- Holds 5 L of spray liquid on a small aircraft, fills from above and drains fully from below. It needs a handhold for 50 N.
- Datum: middle of four M5 bolts at rail-top height; Y rearward, in mm.
- Bolts at (±112, ±33) come up through slots, 9 across the rails and 6 wide, in two rails whose inner faces are at X = ±102. They enter blind inserts, 6.5 in diameter and 10.5 long, with 3 mm flanges that stand on the rails.
- Room: back to Y = 71 (battery) and forward to -66. Within an 82 wide notch it may reach -150, above a plate whose top is at Z = 3. Height up to 150; the outlet's end no lower than -200. Under the rail at X = -112, two battery leads and their ties reach in to X = -99.5, between Z = -20 and -37.
- Both screw caps fit a 34.4 neck with a 29 opening and two turns of trapezoidal thread, 37 over the crest, pitch 4, starting 3 from the lip.
- Vented; 0.03 bar of liquid head. Pesticides and sun.
- 200 a year.

Five litres won't sit low on the rails alone, so the tank is two boxes in one. The shoulders, 245 x 126 x 76 mm, rest on the rails. A 196 mm wide sump hangs between them with 4 mm to each rail and 1.5 mm to the ties of the battery leads. With the nose in the notch, the hump under the filler and the sump's taper, it holds about 2.0 + 2.7 + 0.6 = 5.3 L, which leaves some air above a full load.

The sump tapers over its last 24 mm to the outlet, so it drains. Flat floors under shoulders and nose would keep a film unless the tank is tipped, and so would a flat ring round the outlet: about 110 cm² in all, which holds 11 mL for each millimetre of film. So these floors fall by 3° toward the sump, which lifts the nose's tip by 3 mm, and the taper runs on to the outlet's rounded lip. Only strips about 1 mm wide or less stay level, along the lips of sump and outlet: 4 cm² in all. The tank thus drains without tipping, but for the wetness of its walls. Under the floors, level pads 14 mm wide seat the inserts' flanges.

HDPE resists the chemicals; against the sun it must be a UV-stabilised grade. Rotomoulding makes it in one hollow piece with a cheap tool, handle and both threaded necks included. That process wants an even wall, here 2.6 mm, and rounded corners: 20 mm at the shoulders' outer upright edges, 12 mm round the top.

The inserts go into moulded blind sockets, so no bolt hole pierces the wall. Only the ends of the two necks are cut open.

The handhold takes three gloved fingers: the opening under the bar is 77 mm long at half its height and 32 to 44 mm high, with the bar's top at Z = 140. A bar 15 mm lower, with its front corner 28 mm further back, would leave 63 mm by 17 to 28 mm, too tight for a gloved hand. The front leg leans forward, so that its foot stays on the flat of the nose, clear of the rounded edge.

The part in build123d (millimetres):

```python
"""Tank. One moulding with its handle, both threaded necks and four blind sockets; only the necks' ends are opened.
The origin lies 45 ahead of the brief's datum and 3 above it."""

from math import radians, tan
from build123d import *

SIDES = (-1, 1)
CENTRE = [(0, 0)]
ARM_Z = 280
CLAMP_H = 36
DECK_Z = ARM_Z - CLAMP_H / 2
RAIL_X = 112
TANK_WALL = 2.6
TANK, TANK_Y, TANK_CORNER, TANK_EDGE = (245, 126, 76), 45, 20, (12, 6)
TANK_NOSE = (80, -72)
SUMP, SUMP_TAPER, SUMP_EDGE, TANK_BLEND = (196, 104, 142), 24, 8, 3
SUMP_FOOT, FLOOR_FALL, FLOOR_LAND = 41, 3, 0.5  # width of the taper's lower end; the floors' fall in degrees, and the level strip along the sump's lip
HUMP_BASE, HUMP_TOP, HUMP_H = (190, 112), (58, 52), 22
NECK_Y, NECK_D, NECK_L, NECK_BORE, NECK_EDGE = 78, 34.4, 17, 29, 0.5
NECK_PITCH, NECK_TURNS, NECK_START, FLANK = 4, 2, 3, 15
NECK_RIDGE = (37, 1)
HANDLE_W, HANDLE_T = 20, 16
HANDLE_PATH = [(-44, 62), (-56, 124), (42, 130), (42, 80)]  # room for three gloved fingers
TANK_BOLTS = [(s * RAIL_X, y) for s in SIDES for y in (12, 78)]
INSERT, INSERT_PAD = (6.5, 10.5), 14
FILLER_Z = DECK_Z + TANK[2] + HUMP_H + NECK_L
OUTLET_Z = DECK_Z - SUMP[2] - SUMP_TAPER - NECK_L
UP = (Align.CENTER, Align.CENTER, Align.MIN)
DOWN = (Align.CENTER, Align.CENTER, Align.MAX)


def level(z, down=False):
    """The horizontal plane at z, facing up or down; its X is the piece's either way, its Y only when it faces up."""
    return Plane((0, 0, z), (1, 0, 0), (0, 0, -1 if down else 1))


def holes(face, spots, d, depth, mode=Mode.SUBTRACT):
    """Round holes that go in from a plane."""
    with Locations(face), Locations(*spots):
        Cylinder(d / 2, depth, align=DOWN, mode=mode)


def turned(profile, on=Plane.XY, mode=Mode.ADD):
    """Revolves (radius, height) points about the plane's normal."""
    with BuildSketch(Plane(on.origin, on.x_dir, -on.y_dir)) as section:
        Polygon(*profile, align=None)
    revolve(section.sketch, Axis(on.origin, on.z_dir), mode=mode)


def both(half):
    """A symmetric outline from its right half."""
    return [*half, *((-x, y) for x, y in reversed(half))]


def tank_mouths():
    """The ends of the filler's and the outlet's neck, facing outward."""
    return [Plane((0, NECK_Y, FILLER_Z - DECK_Z)), Plane((0, TANK_Y, OUTLET_Z - DECK_Z), (1, 0, 0), (0, 0, -1))]


def thread_turns(crest, root, top, count, on=Plane.XY, mode=Mode.ADD):
    """Turns of a right-hand trapezoidal ridge, from its crest in to the diameter root; the last ends on +X at the height top."""
    (d, wide), low = crest, top - count * NECK_PITCH
    half = wide / 2 + (d - root) / 2 * tan(radians(FLANK))
    with BuildPart(mode=Mode.PRIVATE) as ridge:
        with BuildSketch(Plane.XZ):
            Polygon((root / 2, -half), (d / 2, -wide / 2), (d / 2, wide / 2), (root / 2, half), align=None)
        sweep(path=Edge.make_helix(NECK_PITCH, NECK_PITCH, d / 2), is_frenet=True)
    for k in range(count):
        with Locations(on.offset(low + k * NECK_PITCH)):
            add(ridge.part, mode=mode)


def tank_form(wall=0):
    """The tank as a solid, or with wall the room inside it."""
    (w, d, h), (top_r, under_r) = TANK, TANK_EDGE
    fall, land, reach = tan(radians(FLOOR_FALL)), TANK_BLEND + FLOOR_LAND, 70
    with BuildPart() as funnel:  # its underside lets the floors of shoulders and nose fall toward the sump
        for out, z in ((0, wall - land * fall), (reach, wall + (reach - land) * fall), (reach, 2 * h)):
            with BuildSketch(level(z)), Locations((0, TANK_Y)):
                RectangleRounded(SUMP[0] + 2 * out, SUMP[1] + 2 * out, TANK_CORNER + out)
        loft(ruled=True)
    with BuildPart() as shoulders:
        with BuildSketch(level(wall)) as plan:
            front, nose = TANK_Y - d / 2 + wall, TANK_NOSE[0] / 2 - wall
            Polygon(*both([(nose, TANK_NOSE[1] + wall), (nose, front), (w / 2 - wall, front), (w / 2 - wall, front + d - 2 * wall)]), align=None)
            fillet([v for v in plan.vertices().group_by(Axis.Y)[1] if abs(v.X) < nose + 1], 10 + wall)
            fillet(plan.vertices().group_by(Axis.Y)[0], top_r + 2 - wall)
            fillet([v for v in plan.vertices() if abs(v.X) > w / 2 - wall - 0.01], TANK_CORNER - wall)
        extrude(amount=h - 2 * wall)
        fillet(shoulders.edges().group_by(Axis.Z)[-1], top_r - wall)
        fillet(shoulders.edges().group_by(Axis.Z)[0], under_r - wall)
        add(funnel.part, mode=Mode.INTERSECT)
    with BuildPart() as sump:
        upright = (SUMP[0] - 2 * wall, SUMP[1] - 2 * wall)
        for (a, b), z in ((upright, h / 2), (upright, 0.75 * wall - SUMP[2]), ((SUMP_FOOT - 1.5 * wall, SUMP_FOOT - 1.5 * wall), wall - SUMP[2] - SUMP_TAPER)):
            with BuildSketch(level(z)), Locations((0, TANK_Y)):
                RectangleRounded(a, b, TANK_CORNER - wall)
        loft(ruled=True)
        fillet([e for e in sump.edges() if abs(e.center().Z + SUMP[2]) < wall + 0.01], SUMP_EDGE - wall)
    with BuildPart() as hump:
        back = TANK_Y + d / 2 - 3
        for (a, b), z in ((HUMP_BASE, h - 6), (HUMP_TOP, h + HUMP_H)):
            with BuildSketch(level(z - wall)), Locations((0, back - b / 2 - wall / 4)):
                RectangleRounded(a - wall / 2, b - 1.5 * wall, TANK_CORNER - 1.2 * wall)
        loft(ruled=True)
    with BuildPart() as handle:
        with BuildLine(Plane.YZ) as path:
            FilletPolyline(*HANDLE_PATH, radius=HANDLE_T * 0.9)
        with BuildSketch(Plane(path.line @ 0, (1, 0, 0), path.line % 0)):
            RectangleRounded(HANDLE_W - 2 * wall, HANDLE_T - 2 * wall, 6 - wall)
        sweep(path=path.line)
    with BuildPart() as socket:
        Cylinder(INSERT[0] / 2 + wall, INSERT[1] + 1 + wall, align=UP)
        fillet(socket.edges().group_by(Axis.Z)[-1], 1 + wall)
        if wall:  # the melt fills the corner round its foot
            Cone(INSERT[0] / 2 + 2 * wall + 1, INSERT[0] / 2 + wall, wall + 1, align=UP)
    with BuildPart() as form:
        add([shoulders.part, hump.part])
        for limb in (sump, handle):
            add(limb.part)
            fillet(form.edges(Select.NEW), TANK_BLEND + wall)
        r, edge = NECK_D / 2 - wall, NECK_EDGE
        for mouth in tank_mouths():
            turned([(0, -wall), (r - edge, -wall), (r, -wall - edge), (r, -NECK_L - 2 * TANK_WALL), (0, -NECK_L - 2 * TANK_WALL)], mouth)
            fillet(form.edges(Select.NEW), edge + wall)
            if not wall:
                thread_turns(NECK_RIDGE, NECK_D - 1, -NECK_START, NECK_TURNS, mouth)
        with Locations(*TANK_BOLTS):
            if not wall:  # a level seat for the insert's flange
                Cylinder(INSERT_PAD / 2, TANK_WALL / 2, align=UP)
            add(socket.part, mode=Mode.SUBTRACT)
    return form.part


with BuildPart() as tank:
    add(tank_form())
    add(tank_form(TANK_WALL), mode=Mode.SUBTRACT)
    for mouth in tank_mouths():
        holes(mouth, CENTRE, NECK_BORE, 2 * TANK_WALL)

result = tank.part
```
